- Cools the motor of a reversible mains drill. It must move air in both directions of rotation, at up to 29,000 rpm.
- Datum: a shoulder on the motor shaft, 12 mm in diameter. The fan goes on from the front and stops there.
- The shaft's seat in front of the shoulder is knurled, 10 mm in diameter and insulated.
- Air comes from the motor, behind the fan, through a 36 mm opening round the shaft. It leaves through slots in the housing round the fan's rim.
- Room: 56 mm diameter, from 12 mm ahead of the datum to 1 mm behind it.
- The air is warm and carries some brick and carbon dust.
- 200,000 a year.

Rotation in both directions rules out curved blades, which favour one. I use 20 straight radial blades, so the fan works the same either way.

A 52 mm disc, 3 mm thick, closes the front. The blades stand on its motor side, from 15 mm radius to just inside the rim. Between them and the hub the space is open, in line with the 36 mm inlet. The fan is 10 mm long, which leaves 2 mm free in front.

It is moulded in glass-filled nylon. The rim runs at 79 m/s, and density times speed squared gives 8.5 MPa for a thin ring, which is more than a plain disc sees. That alone is modest for this material, but the blades stand on one side of the disc and bend it. Each weighs 0.13 g and pulls outward with 24 N, 5 mm behind the disc's middle, which makes 2,400 N mm for all 20. Spread over the 48 mm round the hub's foot, that is at most 33 MPa in the 3 mm disc, even if the hub takes it all.

A 2 mm disc would be too thin. With blades 8 mm high it would see 87 MPa if the hub took it all, and still about 50 MPa with the disc's own stiffness as a ring taking nearly half, while moist nylon of this kind bears only some 70 MPa at 80 °C. The third millimetre lies on the motor side and costs the blades 1 mm of their height, which leaves 7 mm. A 1 mm bevel at the hub's foot replaces a sharp corner, where the stress would peak.

The blades are 1.4 mm thick at the root and taper for release. The hub has a wall of about 2.7 mm. Its bore is moulded small and drilled to a straight 9.9 mm, so that it grips the knurl over its whole length.

The part in CadQuery (millimetres):

```python
"""Fan. The disc's front face lies on z = 0; the hub's end, which meets the shaft's shoulder, lies on z = 10."""

import math
import cadquery as cq

DRAFT = 0.7
FAN_D = 52
FAN_W = 10
FAN_BLADES = 20
FAN_SEAT, FAN_BORE = 10, 9.9


def tan(degrees):
    return math.tan(math.radians(degrees))


# disc and hub, around the bore
fan = (
    cq.Workplane("XZ")
    .polyline([
        (FAN_BORE / 2, 0),
        (FAN_D / 2, 0),
        (FAN_D / 2, 3),
        (FAN_SEAT / 2 + 3.7, 3),  # a bevel at the hub's foot, where the blades' pull bends the disc
        (FAN_SEAT / 2 + 2.7, 4),
        (FAN_SEAT / 2 + 2.5, FAN_W),
        (FAN_BORE / 2, FAN_W),
    ])
    .close()
    .revolve(360, (0, 0, 0), (0, 1, 0))
)

# one blade, rooted in the disc and narrowing by the draft
x0, x1 = 15, FAN_D / 2 - 0.3
height = FAN_W - 1
by = tan(DRAFT) * height
blade = (
    cq.Workplane("XY", origin=((x0 + x1) / 2, 0, 1))
    .rect(x1 - x0, 1.4)
    .workplane(offset=height)
    .rect(x1 - x0 - 2 * by, 1.4 - 2 * by)
    .loft(ruled=True)
    .val()
)

blades = (
    cq.Workplane("XY")
    .polarArray(0, 0, 360, FAN_BLADES)
    .eachpoint(lambda loc: blade.moved(loc))
)

result = fan.union(blades)
```
